Two LED boards light a work table from a machine's canopy, and a camera looks down between them. A translucent part below must spread the light evenly. Datum: the lens axis.

- Opening in the canopy's floor: 711 x 285 mm, centred on the datum.
- LED boards: 280 x 200 mm each, centred at x = ±180 mm, 20 mm above the part.
- Lens: 30 mm in diameter, passing down through the part. Nothing may stand in its view.
- Six hanging pillars with M4 threads, 8 mm across flats, end in one plane, 1.5 mm above the floor's underside: at x = -340, 0 and 340, y = ±115.
- The lamps may warm the part by 30 K while the steel above stays cool.
- It must come off from below for cleaning.
- Yearly need: 100.

Opal acrylic spreads the light, weighs half as much as glass and cuts cleanly by laser, so one flat 3 mm sheet makes the whole part.

It measures 706 x 280 mm, which leaves 2.5 mm all round in the opening. A 34 mm hole lets the lens through with 2 mm to spare. The lens looks past the sheet, so the acrylic can't blur the picture.

Warmth sets the screw holes. Acrylic grows about 0.07 mm per metre and kelvin: over the 359 mm from the middle to the corner screws, 30 K adds 0.75 mm. Holes of 5.5 mm round M4 screws would give just that, 0.75 mm each way, and leave nothing for a pillar or hole that is a few tenths out of place: the warm sheet could press on its screws and crack. So all six holes are 7 mm, which gives 1.5 mm each way, with a washer 12 mm wide and 1 mm thick on both faces of the sheet at each screw. Without the upper one, a pillar's 8 mm end would overlap the hole by only 0.5 mm, and on one side not at all once the sheet has slid further than that. The upper washers hang the sheet 1 mm lower, 21 mm from the LED boards, which does the light no harm. When it comes down for cleaning, they lie loose on top of it, and are laid over the holes again before it goes up. The screws are only lightly tightened, so that the sheet can slide. Slid the whole 1.5 mm, it still clears the lens by 0.5 mm and the opening's edge by 1 mm.

Six screws from below hold it, and the middle pair halves the 680 mm span that could sag. Corners have a 2 mm radius.

The part in FreeCAD (millimetres):

```python
"""Diffuser."""

import FreeCAD as App
import Part
from FreeCAD import Vector

LENS_D = 30
DIFFUSER_W, DIFFUSER_D, DIFFUSER_T = 706, 280, 3
DIFFUSER_HOLES = [(x, y) for x in (-340, 340) for y in (-115, 115)] + [(0, -115), (0, 115)]
DIFFUSER_HOLE_D = 7  # the warm sheet grows past its M4 screws; a 12 mm washer covers each hole on both faces
CENTRE = [(0, 0)]


def holes(at, d, start, end):
    return [Part.makeCylinder(d / 2, end - start, Vector(x, y, start)) for x, y in at]


sheet = Part.makeBox(
    DIFFUSER_W, DIFFUSER_D, DIFFUSER_T, Vector(-DIFFUSER_W / 2, -DIFFUSER_D / 2, -DIFFUSER_T)
)
corners = [e for e in sheet.Edges if e.BoundBox.ZLength > DIFFUSER_T / 2]
sheet = sheet.makeFillet(2, corners)

cutters = holes(CENTRE, LENS_D + 4, -DIFFUSER_T, 0)
cutters += holes(DIFFUSER_HOLES, DIFFUSER_HOLE_D, -DIFFUSER_T, 0)

result = sheet.cut(cutters)
Part.show(result)
```
